A toothed belt in a robot's forearm is tightened by sliding its motor, ±2 mm, before the motor's screws are done up. This part lets a fitter push the motor with a spanner. Datum: motor axis on the belt case's floor, x away from the driven pulley, z up; mm.
- Motor screws: four M8 on Ø145 at 45°, through slots in the floor into the motor, heads on this side.
- Fixed post to push against: face at x = −92, 24 wide, 19 high.
- Pulley Ø85 starts at z 10.
- Belt strands pass at y = ±48 near x = −76, from z 14 up.
- Push needed: 830 N.
- The setting must hold while the screws are tightened.
- 200 a year.

The push has to go into the motor without touching the pulley. Two of the motor's screws are the way in: a flat bar, 22 × 124, lies under the heads at (−51.3, ±51.3) and moves with the motor. At 3 thick it passes under the pulley with 7 to spare.

From its middle a tab, 40 wide, bends up to 22 at x = −76, between the belt's strands. It has an M6 thread at z 12. A screw through it bears on the post, 16 away, and a nut locks it.

The tab bends under 830 N × 10.5 mm on a section of 40 × 3²/6 = 60 mm³: 145 MPa. That is about the least yield to count on in DC01, 140 MPa, and it stays on after the M8 screws clamp the motor, since the jack screw still bears on the post. The tab holds all the same: a flat section gives way only at 1.5 times its yield moment, 1.5 × 140 MPa × 60 mm³ = 12.6 N m, against 8.7 here. Once the motor is clamped, the setting no longer hangs on the tab. Laser cutting, one bend and one tapped hole make the whole part, and zinc protects it.

The part in CadQuery (millimetres):

```python
"""Belt tensioner."""

import math
import cadquery as cq

CLEARANCE = {3: 3.4, 4: 4.5, 5: 5.5, 6: 6.6, 8: 9, 10: 11, 12: 13.5, 16: 17.5}
PLATE_T = 3  # all sheet steel
MEDIUM_CIRCLE, MEDIUM_SCREW = 145, 8  # the belt's motor
JACK_X = -76
JACK_W = 40
JACK_H = 22
JACK_Z = 12
JACK_SCREW = 6
BOX_BEND = 3


def polar(r, angle):
    return r * math.cos(math.radians(angle)), r * math.sin(math.radians(angle))


TENSIONER_SCREWS = [polar(MEDIUM_CIRCLE / 2, a) for a in (135, 225)]

t, end = PLATE_T, -62
bend = BOX_BEND + t

bar = (
    cq.Workplane("XY", origin=(end, 0, 0))
    .box(22, 124, t, centered=(False, True, False))
    .edges("|Z")
    .fillet(4)
)

bracket = (
    cq.Workplane("XZ")
    .moveTo(end, t)
    .lineTo(end, 0)
    .lineTo(JACK_X + bend, 0)
    .tangentArcPoint((JACK_X, bend), relative=False)
    .lineTo(JACK_X, JACK_H)
    .lineTo(JACK_X + t, JACK_H)
    .lineTo(JACK_X + t, bend)
    .tangentArcPoint((JACK_X + bend, t), relative=False)
    .close()
    .extrude(JACK_W / 2, both=True)
)

screw_holes = (
    cq.Workplane("XY", origin=(0, 0, -1))
    .pushPoints(TENSIONER_SCREWS)
    .circle(CLEARANCE[MEDIUM_SCREW] / 2)
    .extrude(t + 2)
)
jack_hole = (
    cq.Workplane("YZ", origin=(JACK_X - 1, 0, JACK_Z))
    .circle(JACK_SCREW / 2)
    .extrude(t + 2)
)

result = bar.union(bracket).cut(screw_holes).cut(jack_hole)
```
